- Closes the rear of a servo motor's stator; carries bearing, encoder and power box.
- Datum: shaft axis, stator's end face; z rearward, y up.
- Stator: 174 square, corners stepped back beside flats 108 wide; round end 159.94 × 3; 6 mm pin at (30, 77), 9.5 proud, in a 10 mm lug; four M6 × 130 bolts from behind, radius 91, from 30°. Windings reach z 27, radius 75.
- Steel bearing liner 70.1 across, z 18 to 39, for a sealed bearing, 6206-2RS. Spring load at z 39: up to 400 N.
- Shaft end 25 across, to z 48; grease must not pass.
- Encoder: two M3 at z 50, radius 32, at 20 and 200°.
- Cover at z 62: O-ring 157 × 2; four M5, radius 91, from 60°.
- Power box at x −23, z 29: foot 52 × 42, from z 3 to 45, M4 at ±22, 24 mm lead opening at z 18.
- Earth screw M4; two 1.2 mm wires leave rearward through a rubber grommet, 6.8 × 8 before it is squeezed into its hole.
- Radial load 500 N; 90 °C; coolant.
- 1,500 a year.

Two rooms are needed, one for the end turns and one for the encoder, with the bearing between them. A 6 mm web at z 30 parts them and carries the bearing's boss, 84 mm across. A356, gravity die cast with a slide for the top, gives both rooms with 1.5° of draft.

The 160 mm recess that centres the stator and the 70 mm liner seat are turned from the same side, which keeps bearing and stator in line. Behind the seat the bore narrows to 26 mm round the 25 mm shaft. The bearing's own seals hold the grease; that 0.5 mm gap only slows what creeps past them, without rubbing.

Two cast posts rise from the boss and are faced at z 50 for the encoder. The O-ring's groove is 1.5 mm deep, for 0.5 mm of squeeze.

The power box gets a pedestal milled at y 99, 12 mm above the body, which leaves room for the lead way and for a 6 mm hole at the back for the two wires.

The model, in CadQuery:

```python
"""Rear bracket.

The part's z = 0 is the stator's end face. REAR_BEARING_Z, POST_Z, BOX_Z, LEAD_Z and COVER_Z count from the motor's front flange face, 164 mm (REAR_Z) ahead of it.
"""

from math import cos, hypot, radians, sin, tan
import cadquery as cq

SIDE = 174
HALF = SIDE / 2
BAND, BAND_R = 54, 4                    # half the width of each flat, and its edge
DIAGONAL, ROOT_R = 68.5, 4              # where the stepped corner's slant begins
HOUSING_L = 70
FRONT_L = 33
STACK_L = 61
REAR_L = 62
FRONT_Z = HOUSING_L
STACK_Z = FRONT_Z + FRONT_L
REAR_Z = STACK_Z + STACK_L
COVER_Z = REAR_Z + REAR_L
DRAFT, SIDE_DRAFT, PAD_DRAFT = 1.5, 1, 2    # gravity die castings
STOCK, FLAT_STOCK = 1.5, 1.2            # for machining
BLEND = 1.5                             # at the foot of pads and bosses
ROOM_R, WEB_T, CAST_R = 76, 6, 3        # inside of the castings
LEAD_IN = 0.5
PITCH = {3: 0.5, 4: 0.7, 5: 0.8, 6: 1, 8: 1.25}
CLEAR = {3: 3.4, 4: 4.5, 5: 5.5, 6: 6.6}                                      # ISO 273
COUNTERBORE = {3: 6, 4: 8, 5: 9.5, 6: 11}
THREAD_DEPTH = {"face": 19, "tie": 17, "cover": 13, "brake": 12, "box": 9, "small": 8, "post": 6.5}
BOLT_R, FACE_ANGLE, TIE_ANGLE = 91, 60, 30
TIE_SINK = 7
DOWEL_D = 6
DOWEL_DEPTH = 12
DOWEL_AT = (30, 77)
SPIGOT_D = 160
ORING_D = 157
ORING_GROOVE = 2.7
ORING_DEPTH = (SPIGOT_D - ORING_D) / 2
REAR_BEARING, REAR_BEARING_Z = (30, 62, 16), 184                              # 6206
SEAT_WALL = 4
STUB_D = 25
STUB_PLAY = 1
WAVE_H = 3
REAR_SEAT_D = REAR_BEARING[1] + 2 * SEAT_WALL
REGISTER_D = 160
RECESS_DEPTH = 3.3
EAR_ROOM = 12
REAR_WEB = 30
REAR_BOSS_D, REAR_BOSS_FROM, REAR_BOSS_TO = 84, 18, 44
POST_D, POST_R, POST_ANGLES, POST_Z = 9, 32, (20, 200), 214
EARTH_AT, EARTH_D, EARTH_FROM, EARTH_TO = (-6, 54), 12, 28, 42
BUSH_Y = 93
BUSH_D = 6
BULGE_AT, BULGE_R, BULGE_FROM = (-55, 74), 9.5, 16                            # boss on the rear bracket's corner
BULGE_PAD_FROM, BULGE_PAD_X, BULGE_PAD_Y = 25, -60, 84
LOW_PAD, LOW_PAD_H = ((34, -2), (60, 17)), 1.5
PEDESTAL_Y = 99
BOX_X = -23
BOX_Z = 193
FOOT_W = 52
FOOT_FRONT = 26
FOOT_REAR = -16
FOOT_CORNER = 14
BOX_SCREW_X = 22
LEAD_D = 24
LEAD_Y = 11


def turn(point, angle):
    """A point of the plane, turned about the origin; a corner radius stays with it."""
    c, s = cos(radians(angle)), sin(radians(angle))
    return (point[0] * c - point[1] * s, point[0] * s + point[1] * c, *point[2:])


def circle_of(radius, angles):
    return [turn((radius, 0), a) for a in angles]


def four(radius, first):
    return circle_of(radius, range(first, first + 360, 90))


def box_corners(x0, y0, x1, y1, radius):
    return [(x0, y0, radius), (x1, y0, radius), (x1, y1, radius), (x0, y1, radius)]


def lean(height, draft=DRAFT):
    return height * tan(radians(draft))


def figure(corners, plane="XY", level=0):
    """A closed outline through (x, y) corners; a third number rounds that corner."""
    points = [cq.Vector(c[0], c[1], 0) for c in corners]
    outline = cq.Workplane(plane).workplane(offset=level)
    for i, corner in enumerate(corners):
        start = here = points[i]
        if len(corner) > 2:
            radius = corner[2]
            back = (points[i - 1] - here).normalized()
            ahead = (points[(i + 1) % len(points)] - here).normalized()
            half = back.getAngle(ahead) / 2
            start, end = here + back * (radius / tan(half)), here + ahead * (radius / tan(half))
            middle = here + (back + ahead).normalized() * (radius / sin(half) - radius)
        outline = outline.lineTo(start.x, start.y) if i else outline.moveTo(start.x, start.y)
        if len(corner) > 2:
            outline = outline.threePointArc((middle.x, middle.y), (end.x, end.y))
    return outline.close()


def prism(corners, start, end, draft=0, plane="XY"):
    """A figure drawn from one level to another; it narrows by the draft on its way."""
    return figure(corners, plane, start).extrude(end - start, taper=draft)


def turned(corners):
    """A (radius, z) profile revolved about z."""
    return figure(corners, "XZ").revolve(360, (0, 0, 0), (0, 1, 0))


def peg(diameter, start, end, draft=DRAFT, edge=1):
    """A drafted round boss or core; diameter is that of its free end."""
    return turned([(0, start), (diameter / 2 + lean(abs(end - start), draft), start), (diameter / 2, end, edge), (0, end)])


def boss(diameter, start, end, edge=1, root=BLEND):
    """A peg that blends into the face it stands on."""
    foot, sunk = diameter / 2 + lean(abs(end - start)), start + (1 if end < start else -1)
    return turned([(0, sunk), (foot + root + 0.5, sunk), (foot + root + 0.5, start), (foot, start, root), (diameter / 2, end, edge), (0, end)])


def drilled(diameter, depth, point=True):
    """A hole that runs down from z = 0 and ends in the drill's point, or flat."""
    return turned([(0, 0), (diameter / 2, 0), (diameter / 2, -depth), (0, -depth - point * 0.18 * diameter)])


def tap_drill(size):
    return round(size - PITCH[size] + 0.001, 1)


def tapped(size, depth):
    """A blind thread at its major diameter; the tap drill goes three pitches deeper."""
    core, end = tap_drill(size) / 2, depth + 3 * PITCH[size]
    return turned([(0, 0), (size / 2, 0), (size / 2, -depth), (core, -depth), (core, -end), (0, -end - 0.36 * core)])


def counterbored(size, sink, depth):
    return turned([(0, 0), (COUNTERBORE[size] / 2, 0), (COUNTERBORE[size] / 2, -sink), (CLEAR[size] / 2, -sink), (CLEAR[size] / 2, -depth), (0, -depth)])


def rearward(z, points=((0, 0),)):
    """Places on a face that looks to the rear."""
    return [cq.Location((x, y, z)) for x, y in points]


def forward(z, points=((0, 0),)):
    """Places on a face that looks to the front."""
    return [cq.Location((x, y, z), (1, 0, 0), 180) for x, y in points]


def upward(x, y, z, points=((0, 0),)):
    """Places on a face that looks up; their own y points to the front."""
    return [cq.Location((x, y, z), (1, 0, 0), -90) * cq.Location((px, py, 0)) for px, py in points]


def placed(body, places):
    """Copies of a body, one at each place."""
    return cq.Workplane("XY").newObject([body.val().moved(place) for place in places])


def body_outline(grow=0, flat=HALF, edge=BAND_R):
    """Four flats with stepped corners, grown all round for draft."""
    band, slant = BAND + grow, DIAGONAL + grow * tan(radians(22.5))
    quarter = [(flat + grow, -band, edge + grow), (flat + grow, band, edge + grow), (slant, band, ROOT_R - grow), (band, slant, ROOT_R - grow)]
    return [turn(p, a) for a in range(0, 360, 90) for p in quarter]


def cast_body(wide, narrow, grow, draft=SIDE_DRAFT):
    ends = [(wide, grow), (narrow, grow - lean(abs(wide - narrow), draft))]
    return cq.Workplane(obj=cq.Solid.makeLoft([figure(body_outline(g, HALF + FLAT_STOCK), level=z).val() for z, g in ends]))


def between_flats(start, end, top=HALF, stock=0):
    """What is left between the milled ends and flats."""
    return prism([c[:2] for c in box_corners(-HALF - stock, -HALF - stock, HALF + stock, top, 0)], start, end)


def foot_outline(grow=0):
    """The power box's foot and its pedestal."""
    w, front, rear = FOOT_W / 2 + grow, FOOT_FRONT + grow, FOOT_REAR - grow
    half = [(w, rear, 2), (w, front - FOOT_CORNER, 2), (w - FOOT_CORNER, front, 2)]
    return half + [(-x, y, r) for x, y, r in reversed(half)]


FACE_SCREWS, TIE_BOLTS = four(BOLT_R, FACE_ANGLE), four(BOLT_R, TIE_ANGLE)
COVER_SCREWS = FACE_SCREWS
BOX_SCREWS = [(-BOX_SCREW_X, 0), (BOX_SCREW_X, 0)]
POSTS = circle_of(POST_R, POST_ANGLES)


def recess_profile(face, way):
    """A bracket's seat for the stack's round sheets, from its joint face inward."""
    r, floor = REGISTER_D / 2, face + way * RECESS_DEPTH
    return [(r + LEAD_IN, face), (r, face + way * LEAD_IN), (r, floor), (ROOM_R - 1, floor)]


REAR_SEAT_Z = REAR_BEARING_Z + REAR_BEARING[2] + WAVE_H - REAR_Z       # in the rear bracket
LEAD_Z = BOX_Z - LEAD_Y


def bulge_pad(grow):
    return box_corners(BULGE_PAD_X - grow, BULGE_AT[1], 4 - BAND, BULGE_PAD_Y + grow, 0.6 + grow)


def bulge_foot(part):
    """The edges along which the corner boss runs into the body."""
    def on_boss(face):
        return all(hypot(v.X - BULGE_AT[0], v.Y - BULGE_AT[1]) < BULGE_R + 1 and v.Z > BULGE_FROM - 0.1 for v in face.Vertices())

    faces = [face for face in part.faces().vals() if face.Center().z < REAR_L]
    own, others = ([edge for face in faces if on_boss(face) == side for edge in face.Edges()] for side in (True, False))
    return [edge for edge in part.edges().vals() if any(edge.isSame(e) for e in own) and any(edge.isSame(e) for e in others)]


def rear_bracket_casting():
    back, web_end, hub, seat = REAR_L + STOCK, REAR_WEB + WEB_T, REAR_BOSS_D / 2, REAR_SEAT_D / 2 - STOCK
    throat = (STUB_D + STUB_PLAY) / 2 - STOCK
    part = cast_body(back, -STOCK, lean(back, SIDE_DRAFT)).intersect(between_flats(-STOCK, back, stock=10))
    # the boss on the upper corner, blended in at its front end, with its flat
    part = part.union(peg(2 * BULGE_R, back, BULGE_FROM, SIDE_DRAFT, 1.5).translate((*BULGE_AT, 0)))
    part = part.newObject(bulge_foot(part)).fillet(BLEND)
    part = part.union(prism(bulge_pad(lean(back - BULGE_PAD_FROM)), back, BULGE_PAD_FROM, DRAFT))
    # pedestal of the power box, and the low pad beside it
    foot_z, reach = BOX_Z - REAR_Z, FOOT_W / 2 + 2
    pedestal = prism(foot_outline(lean(PEDESTAL_Y - HALF, PAD_DRAFT)), 0, PEDESTAL_Y - HALF + 1, PAD_DRAFT)
    part = part.union(placed(pedestal, upward(BOX_X, HALF, foot_z)))
    part = part.edges(cq.selectors.BoxSelector(
        (BOX_X - reach, HALF - 0.1, foot_z - reach), (BOX_X + reach, HALF + 0.1, foot_z + reach), boundingbox=True)).fillet(BLEND)
    part = part.union(prism(box_corners(*LOW_PAD[0], *LOW_PAD[1], 1.5), HALF, HALF + LOW_PAD_H, 10, "ZX"))
    # rooms for the end turns and the encoder, either side of the web
    part = part.cut(turned([
        (0, -STOCK), (ROOM_R + lean(REAR_WEB + STOCK), -STOCK), (ROOM_R, REAR_WEB, CAST_R), (hub + 0.4, REAR_WEB, CAST_R), (hub, REAR_BOSS_FROM - STOCK, 1),
        (seat, REAR_BOSS_FROM - STOCK), (seat - 0.6, REAR_SEAT_Z - STOCK, 1.5), (throat, REAR_SEAT_Z - STOCK),
        (throat - 0.3, REAR_BOSS_TO), (hub, REAR_BOSS_TO, 1.5), (hub + 0.4, web_end, CAST_R), (ROOM_R, web_end, CAST_R),
        (ROOM_R + lean(back - web_end), back), (0, back)]))
    return (
        part
        .union(placed(boss(POST_D, REAR_BOSS_TO, POST_Z - REAR_Z + 1), rearward(0, POSTS)))
        .union(placed(boss(EARTH_D, REAR_WEB, EARTH_FROM - 1), rearward(0, [EARTH_AT])))
        .union(placed(boss(EARTH_D, web_end, EARTH_TO), rearward(0, [EARTH_AT])))
        .cut(placed(lead_core(), upward(BOX_X, 0, LEAD_Z - REAR_Z)))
    )


def lead_core():
    """The way for the power leads through the pedestal."""
    return peg(LEAD_D - 2, PEDESTAL_Y + 1, ROOM_R - 14)


def rear_bracket_bore():
    """The boss's end, the liner's seat and the gap seal, from the front to the rear."""
    rim, seat, throat = REAR_BOSS_D / 2 + 2, REAR_SEAT_D / 2, (STUB_D + STUB_PLAY) / 2
    return [(rim, REAR_BOSS_FROM), (seat + LEAD_IN, REAR_BOSS_FROM), (seat, REAR_BOSS_FROM + LEAD_IN), (seat, REAR_SEAT_Z),
            (throat + LEAD_IN, REAR_SEAT_Z), (throat, REAR_SEAT_Z + LEAD_IN), (throat, REAR_BOSS_TO + 1)]


def tube(bore, outside, long):
    return cq.Workplane("XY").circle(outside / 2).circle(bore / 2).extrude(long)


bore = rear_bracket_bore()
part = (
    rear_bracket_casting()
    .intersect(between_flats(0, REAR_L, top=PEDESTAL_Y))
    .cut(turned([(0, 0), *recess_profile(0, 1), (bore[0][0], RECESS_DEPTH), *bore, (0, bore[-1][1])]))
    .cut(tube(ORING_D, ORING_D + 2 * ORING_GROOVE, ORING_DEPTH).translate((0, 0, REAR_L - ORING_DEPTH)))
    .cut(placed(drilled(POST_D + 3, REAR_Z + REAR_L - POST_Z, False), rearward(REAR_L, POSTS)))
    .cut(placed(tapped(3, THREAD_DEPTH["post"]), rearward(POST_Z - REAR_Z, POSTS)))
    .cut(placed(counterbored(6, TIE_SINK, REAR_L), rearward(REAR_L, TIE_BOLTS)))
    .cut(placed(tapped(5, THREAD_DEPTH["cover"]), rearward(REAR_L, COVER_SCREWS)))
    .cut(placed(drilled(BUSH_D, COVER_Z - LEAD_Z - LEAD_D / 2 + 2), rearward(REAR_L, [(BOX_X, BUSH_Y)])))
    .cut(placed(drilled(EAR_ROOM, RECESS_DEPTH, False), forward(0, [DOWEL_AT])))
    .cut(placed(drilled(DOWEL_D, DOWEL_DEPTH), forward(0, [DOWEL_AT])))
    .cut(placed(drilled(EARTH_D + 4, 1, False), forward(EARTH_FROM - 1, [EARTH_AT])))
    .cut(placed(tapped(4, THREAD_DEPTH["box"]), forward(EARTH_FROM, [EARTH_AT])))
    .cut(placed(tapped(4, THREAD_DEPTH["box"]), upward(BOX_X, PEDESTAL_Y, BOX_Z - REAR_Z, BOX_SCREWS)))
)

result = part
```
